Upright wall in the base of a toy crane, between the prize chute (left) and the cash and electrics (right).

- Datum: chute face, middle of the lower edge; y to the rear, z up.
- It stands on the base board and carries the toy floor, 620 mm above, with up to 150 N of toys. Both have screw holes at y ±220, 7.5 mm right of the chute face.
- Frame rails at front and rear leave 640 mm between them.
- On the chute face, a ramp's flange has screw holes at (y, z) = (−9, 58) and (261, 247).
- On the right face, a coin tube is screwed on at (−187, 201) and (−287, 374), and a tilt switch at (0, 220) and (0, 330).
- Three 1.3 mm wires cross at (30, 500). Two more pass in front of the wall's front edge, at (−328, 535).
- 300 a year, indoors.

Nothing here is heavily loaded; the wall has to stand up, hold screws and keep toys off the wiring. Painted 15 mm plywood does all three, and its outline and through holes are routed in one setting. Holes of 3 mm in its upper and lower edges, 25 mm deep, take the screws from floor and base. With 6 mm of wood on each side they do not split the edge.

The board is a plain rectangle, 639 by 620 mm, so it drops between the rails with 0.5 mm at each end. The front and back panels lie further out than the rails, and a gap of about 12 mm stays open there. Toys cannot pass it, and at the front two wires need it, so I accept it rather than notch the corners.

The ramp's screws come through 4 mm holes from the right, so their heads stay out of the chute. Tube and tilt switch get 2.5 mm pilots, and the wires a 12 mm hole.

The model, in CadQuery:

```python
"""Partition."""

from math import cos, radians, sin, tan
import cadquery as cq

DEPTH = 700
RAIL = 30
SLOT = 8
LIP = 3
BOTTOM_Z = 125
WAIST_Z = 745
OUT_Y = DEPTH / 2
BOARD = 15
TONGUE = 7.4
RECESS = LIP + (SLOT - TONGUE) / 2
LINING_Y = OUT_Y - RECESS - BOARD
DECK_Y = OUT_Y - RAIL - 0.5
PARTITION_SCREWS = (-220, 220)
RAMP_KNEE = -90
RAMP_ANGLE = 35
RAMP_T = 0.8
RAMP_Z = BOTTOM_Z + RAIL / 2 + RAMP_T  # top of the ramp's level part, which lies on the bottom rails
TUBE_LONG = 350
TUBE_LEAN = 30
TUBE_TOP = 577
TUBE_SCREWS = (60, 260)
TILT_AT, TILT_SCREWS, PARTITION_HOLE = (0, 400), (-55, 55), (30, 625)


def drill(d, depth):
    """A hole that enters at the origin, goes up and ends in the drill's cone."""
    return (
        cq.Workplane("XZ")
        .polyline([(0, 0), (d / 2, 0), (d / 2, depth), (0, depth + d / 2 / tan(radians(59)))])
        .close()
        .revolve(360, (0, 0, 0), (0, 1, 0))
    )


RAMP_SCREWS = [(RAMP_KNEE + s * cos(radians(RAMP_ANGLE)) + 12 * sin(radians(RAMP_ANGLE)), RAMP_Z + s * sin(radians(RAMP_ANGLE)) - 12 * cos(radians(RAMP_ANGLE))) for s in (90, 420)]
UP_THE_TUBE = cq.Vector(0, -sin(radians(TUBE_LEAN)), cos(radians(TUBE_LEAN)))
TUBE_FOOT = cq.Vector(0, -LINING_Y, TUBE_TOP) - UP_THE_TUBE * TUBE_LONG
TUBE_FIXINGS = [(TUBE_FOOT + UP_THE_TUBE * s).toTuple()[1:] for s in TUBE_SCREWS]

high = WAIST_Z - BOTTOM_Z
board = (
    cq.Workplane("YZ")
    .moveTo(0, high / 2)
    .rect(2 * DECK_Y, high)
    .extrude(BOARD)
    .pushPoints([(y, z - BOTTOM_Z) for y, z in TUBE_FIXINGS + [(TILT_AT[0], TILT_AT[1] + z) for z in TILT_SCREWS]])
    .circle(2.5 / 2)
    .cutBlind(BOARD)
    .pushPoints([(y, z - BOTTOM_Z) for y, z in RAMP_SCREWS])
    .circle(4 / 2)
    .cutBlind(BOARD)
    .pushPoints([(PARTITION_HOLE[0], PARTITION_HOLE[1] - BOTTOM_Z)])
    .circle(12 / 2)
    .cutBlind(BOARD)
)
for y in PARTITION_SCREWS:
    pilot = drill(3, 25).translate((BOARD / 2, y, 0))
    board = board.cut(pilot).cut(pilot.mirror("XY", (0, 0, high / 2)))

result = board
```
